Two of these side plates form the stock of a snap-together toy ball shooter, with a channel between them. Measured forward from the rearmost holes, on two rows 12.7 mm apart, each plate takes the grip's angle plate at 0 and 12.7 mm, cross connectors at 25.4, 63.5 and 127 mm, and an upright at 152.4 and 165.1 mm, always in both rows. A link pivots on the centre line at 95.25 mm, and a brace is pinned in the lower row at 101.6 mm. All use snap legs for 4.2 mm holes through a 6.1 mm part, with seats 5.0 mm wide and 1.0 mm deep at both faces; layers repeat every 6.35 mm. A child's pull puts 34 N along each plate and bends it with 1,250 N mm. Indoor use; 200,000 a year.

Every neighbour falls on a 12.7 mm grid or at the centre of one of its squares. So the plate is a full 2 × 14 grid with thirteen centre holes, which also leaves the child free holes to build on. It is 177.5 × 25.1 × 6.1 mm, with 6.2 mm from the outer holes to the rim.

ABS, injection moulded, is stiff enough and cheap. Solid, the plate would be slow to cool and prone to sink, so it is cored from both faces to a 1.7 mm web. The mould parts through that web and needs no slides. The outside has 1° of draft, and so have the pocket walls, 2.2 mm deep: ABS shrinks onto the many cores, and straight walls would drag on them. A rib is therefore 1.2 mm wide at the face and grows to 1.28 mm at the web. Ribs of 1.2 mm join neighbouring holes and run diagonally to the centre holes, and each hole has a 7.1 mm boss.

The two rims carry the bending. At the notches in the rim their section modulus is about 155 mm³, so 1,250 N mm gives 8 MPa, and the direct pull adds about 2 MPa. That is well inside what ABS bears.

The part in build123d (millimetres):

```python
"""Stock beam."""

from functools import cache
from itertools import combinations
from math import atan2, cos, degrees, radians, sin
from build123d import *

PITCH = 12.7
LAYER = PITCH / 2
GAP = 0.25  # play between two layers
THICK = LAYER - GAP
EDGE = 6.2  # from a hole to the rim
HOLE_D = 4.2
SEAT_D, SEAT_H = 5.0, 1.0  # takes a pin's bead or collar
BOSS_D = 7.1
BEAM_WALL = 1.2  # rim and ribs of a beam
WEB = 1.7
NOTCH = 0.8
DRAFT = 1.0
STOCK_HOLES = 14


def polar(length, angle):
    return Vector(length * cos(radians(angle)), length * sin(radians(angle)))


def heading(way):
    return degrees(atan2(way.Y, way.X))


def drafted(sketch, start, end, angle=DRAFT):
    """The sketch, drawn at height start, narrowing toward height end."""
    base = Plane((0, 0, start), z_dir=(0, 0, end - start))
    with BuildPart() as body:
        extrude(Pos(0, 0, start) * sketch, abs(end - start), dir=base.z_dir)
        draft([face for face in body.faces() if abs(face.normal_at().Z) < 0.5], base, angle)
    return body.part


def bars(lines, width):
    """A strip of that width along each line."""
    with BuildSketch() as strips:
        add([Pos((a + b) / 2) * Rot(0, 0, heading(b - a)) * Face.make_rect((b - a).length, width) for a, b in lines])
    return strips.sketch


@cache
def pin_hole(seats=(-1, 1)):
    """The room of a hole through one layer, centred on z = 0, with a seat at each face."""
    with BuildPart() as room:
        Cylinder(HOLE_D / 2, LAYER + 1)
        with Locations(*[(0, 0, side * THICK / 2) for side in seats]):
            Cylinder(SEAT_D / 2, 2 * SEAT_H)
    return room.part


def ribbed_beam(outline, holes, centres, notches):
    """A beam cored from both faces. Ribs join neighbouring holes, and run diagonally to centre holes and notches."""
    nodes = [*centres, *(notch.position for notch in notches)]
    ribs = [(a, b) for a, b in combinations(holes, 2) if (a - b).length < 1.01 * PITCH]
    ribs += [(a, b) for a in holes for b in nodes if (a - b).length < 0.72 * PITCH]
    with BuildSketch() as pockets:
        add(outline)
        offset(amount=-BEAM_WALL, kind=Kind.INTERSECTION)
        add(bars(ribs, BEAM_WALL), mode=Mode.SUBTRACT)
        with Locations(*holes, *centres):
            Circle(BOSS_D / 2, mode=Mode.SUBTRACT)
        with Locations(*notches):
            Circle(NOTCH + BEAM_WALL, mode=Mode.SUBTRACT)
    cores = [face for face in pockets.faces() if face.area > 2.5]
    with BuildSketch() as nicks:
        with Locations(*notches):
            RegularPolygon(NOTCH, 4)
    with BuildPart() as beam:
        add([drafted(outline, 0, side * THICK / 2) for side in (-1, 1)])
        extrude(nicks.sketch, THICK, both=True, mode=Mode.SUBTRACT)
        add([drafted(face, side * THICK / 2, side * WEB / 2) for face in cores for side in (-1, 1)], mode=Mode.SUBTRACT)  # the ribs widen toward the web
        with Locations(*holes, *centres):
            add(pin_hole(), mode=Mode.SUBTRACT)
    return beam.part


def notches_along(path):
    """A notch between each two holes, in the rim to the right of the path."""
    return [Pos((a + b) / 2 + polar(EDGE, heading(b - a) - 90)) * Rot(0, 0, heading(b - a)) for a, b in zip(path, path[1:])]


def row(count, start=Vector(), angle=0):
    return [start + polar(k * PITCH, angle) for k in range(count)]


count = STOCK_HOLES

low, high = row(count, Vector(0, -LAYER)), row(count, Vector(0, LAYER))
with BuildSketch() as outline:
    with Locations(((count - 1) * LAYER, 0)):
        RectangleRounded((count - 1) * PITCH + 2 * EDGE, PITCH + 2 * EDGE, EDGE)

result = ribbed_beam(outline.sketch, low + high, row(count - 1, Vector(LAYER, 0)), notches_along(low + high[::-1] + low[:1]))
```
